A robot's chest is closed by a front and a back shell; this is the back one. Datum: spine axis at shoulder height; mm.

- Front shell: meets this one in the plane of the spine axis. Its four screw bosses end 12 in front of that plane, at x ±42.5, height 24, and x ±36, height −52. No screw may show from the front.
- Chassis: two M3 threads at x ±19, height −76, in faces 16 behind the axis.
- Shoulder bearing lugs: 36 across, on the shoulder axis, through both sides.
- Neck plate: 74 × 56 × 3, corners rounded to a radius of 14, mid-height 21.5. Its corners need support, and the neck turns above it.
- A trim plate is bonded outside, over a surface 118 wide and 38 deep at most.
- A circuit board with plugs, whose leads reach 34 behind the axis.
- Load: its share of a 100 N push on the chest.
- 3,000 a year.

Screws that must not show from the front have to go in from behind. Four wells, 8.6 mm across, therefore reach through the shell and 12 mm past the parting plane to the front's bosses. Each ends in a 2 mm seat with a 3.2 mm hole. Two more posts are screwed to the chassis, so a push on the chest has a way into the metal.

The wall is 2 mm of ABS, which leaves about 36 mm of depth inside for the board and its plugs. Two ribs 2.2 mm thick carry slots for the neck plate's edge. A slot is 4.3 mm high at its mouth and 3.4 mm at its end, so the 3 mm plate finds its way in as the shell closes.

The shoulder openings are 36.8 mm across, 0.4 mm clear of the bearings' lugs, and lie half in each shell. Everything draws fore and aft, so the mould needs no slides.

CAD program (CadQuery, mm):

```python
"""Torso back. Heights count from the floor: the brief's datum lies at z = 420.
The shell is drawn facing the front, so -Y is the robot's rear here; it is turned half round about Z to fit."""

import math
import cadquery as cq

SHOULDER_Z = 420
TUBE_D = 25
WALL, SKIN, BOND = 2, 1.5, 0.1
TORSO = [(337, 42.3, 32, 2.5), (360, 53, 36, 2.7), (378, 57.5, 38.5, 3), (398, 60.4, 39.5, 3), (432, 60.2, 37.5, 3), (445, 58, 33.5, 3), (452.5, 51, 29.5, 3), (456.5, 42, 26, 3)]
NAPE = (71, 44.5, 19)
TORSO_SCREWS, TORSO_MEET = [(-42.5, 444), (42.5, 444), (-36, 368), (36, 368)], 12
BACK_SCREWS, PLATE_RIB_X = [(-19, 344), (19, 344)], 30
NECK_PLATE = (74, 56, 3)
NECK_PLATE_TOP = 443
CHASSIS_T = 3
CHASSIS_FACE = TUBE_D / 2 + 0.5
LUG_D = 36


def slope(angle):
    return math.tan(math.radians(angle))


def posts(spots, d, start, end, draft=0.0):
    """Round pins toward the rear, d across at start, widening by draft toward end."""
    length = end - start
    if draft:
        pin = cq.Solid.makeCone(d / 2, d / 2 + length * slope(draft), length)
    else:
        pin = cq.Solid.makeCylinder(d / 2, length)
    return cq.Workplane("XZ", origin=(0, -start, 0)).pushPoints(spots).eachpoint(lambda loc: pin.moved(loc), True)


def arch(z, half, high, power, lean=0.0, below=0.0):
    """Half a section at height z: 2 x half wide at y = 0, leaning in from there for draft, and running on below. Power 2 is an ellipse, 3 is fuller."""
    turns = [k * math.pi / 400 for k in range(401)]
    rise = [abs(math.sin(t)) ** (2 / power) if 0 < k < 400 else 0 for k, t in enumerate(turns)]
    lean *= high
    fine = [
        cq.Vector((half - lean * r) * math.copysign(abs(math.cos(t)) ** (2 / power), math.cos(t)), -high * r, z)
        for t, r in zip(turns, rise)
    ]
    run = [0.0]
    for a, b in zip(fine, fine[1:]):
        run.append(run[-1] + (b - a).Length)
    points, i = [fine[0]], 0
    for k in range(1, 12):
        s = run[-1] * k / 12
        while run[i + 1] <= s:
            i += 1
        points.append(fine[i] + (fine[i + 1] - fine[i]) * ((s - run[i]) / (run[i + 1] - run[i])))
    points.append(fine[-1])
    ways = [cq.Vector(-lean, -way * high, 0).normalized() * (run[-1] / 12) for way in (1, -1)]
    marks = [float(k) for k in range(13)]
    if below:
        points = [points[0] - ways[0] * below, *points, points[-1] + ways[1] * below]
        marks = [-below, *marks, 12 + below]
    return cq.Edge.makeSpline(points, tangents=ways, parameters=marks, scale=False)


def stations(rows, inset, past):
    """Rows at even steps on curves that never overshoot, moved inward by inset; open ends run on by past."""

    def rate(k, i):
        a, b = rows[max(k - 1, 0)], rows[min(k + 1, len(rows) - 1)]
        return (b[i] - a[i]) / (b[0] - a[0])

    laid = [(r[0], *(r[i] - inset * math.hypot(1, rate(k, i)) for i in (1, 2)), r[3]) for k, r in enumerate(rows)]

    def onward(k, step):
        return (laid[k][0] + step, *(laid[k][i] + step * rate(k, i) for i in (1, 2)), laid[k][3])

    laid = [onward(0, -past), *laid[1:-1], onward(len(rows) - 1, past)]
    steps = [math.hypot(b[0] - a[0], max(abs(b[1] - a[1]), abs(b[2] - a[2]))) for a, b in zip(laid, laid[1:])]
    rates = [[(v - u) / h for u, v in zip(a, b)] for a, b, h in zip(laid, laid[1:], steps)]
    slopes = [rates[0], *([2 * p * q / (p + q) if p * q > 0 else 0 for p, q in zip(a, b)] for a, b in zip(rates, rates[1:])), rates[-1]]
    out, count = [], 24
    for i in range(count):
        s, k = i * sum(steps) / (count - 1), 0
        while k < len(steps) - 1 and s > steps[k]:
            s, k = s - steps[k], k + 1
        t, h = s / steps[k], steps[k]
        out.append([
            (1 + 2 * t) * (1 - t) ** 2 * a + t * (1 - t) ** 2 * h * p + t * t * (3 - 2 * t) * b + t * t * (t - 1) * h * q
            for a, b, p, q in zip(laid[k], laid[k + 1], slopes[k], slopes[k + 1])
        ])
    return out


def torso(inset=0.0, past=0.0, skirt=0.0):
    """The sculpted body behind y = 0. With past it is a room: it runs past the ends and the parting, and down to skirt."""
    wires = []
    for z, half, high, power in stations(TORSO, inset, past):
        top = arch(z, half, high, power, slope(1.5), 0.4 if past else 0.0)
        corners = [top.endPoint(), top.startPoint()]
        if skirt:
            corners[1:1] = [cq.Vector(-half, skirt, z), cq.Vector(half, skirt, z)]
        lines = [cq.Edge.makeLine(p, q) for p, q in zip(corners, corners[1:])]
        wires.append(cq.Wire.assembleEdges([top, *lines]))
    return cq.Workplane(obj=cq.Solid.makeLoft(wires))


def shoulder_holes():
    """For the shoulder's bearing lug."""
    return (
        cq.Workplane("YZ", origin=(50, 0, SHOULDER_Z))
        .circle(LUG_D / 2 + 0.4)
        .extrude(16)
        .mirror("YZ", union=True)
    )


def nape():
    bottom = NECK_PLATE_TOP + 3
    return (
        cq.Workplane("XY", origin=(0, 0, bottom))
        .box(NAPE[0], NAPE[1], 470 - bottom, centered=(True, True, False))
        .edges("|Z")
        .fillet(NAPE[2])
    )


def plate_ribs():
    """Two slotted ribs in each half of the chest hold the neck plate's corners.."""
    half, middle, edge = NECK_PLATE[2] / 2, NECK_PLATE_TOP - NECK_PLATE[2] / 2, NECK_PLATE[1] / 2 - 1
    slot = (
        cq.Workplane("YZ")
        .polyline([(-17, middle - half - 0.7), (-edge, middle - half - 0.2), (-edge, middle + half + 0.2), (-17, middle + half + 0.7)])
        .close()
        .extrude(40)
    )
    return (
        cq.Workplane("ZX", origin=(PLATE_RIB_X, -34, middle + (6.2 - 7.5) / 2))
        .rect(7.5 + 6.2, 2.2)
        .extrude(34 - 18, taper=0.7)
        .cut(slot)
        .mirror("YZ", union=True)
    )


face, chassis = SKIN + BOND, CHASSIS_FACE + CHASSIS_T
wells = (
    plate_ribs()
    .union(posts(TORSO_SCREWS, 8.6, -TORSO_MEET, 45, 0.7))
    .union(posts(BACK_SCREWS, 9.4, chassis, 45, 1))
    .intersect(torso(face + 1, 1, 20))
)
shell = (
    torso(face)
    .cut(torso(face + WALL, 1))
    .union(wells)
    .cut(nape())
    .cut(shoulder_holes())
    .cut(posts(TORSO_SCREWS, 6, WALL - TORSO_MEET, 45, 0.7))
    .cut(posts(BACK_SCREWS, 6.2, chassis + WALL, 45, 1))
    .cut(posts(TORSO_SCREWS, 3.2, -TORSO_MEET - 1, 0))
    .cut(posts(BACK_SCREWS, 3.4, chassis - 1, 20))
)

result = shell
```
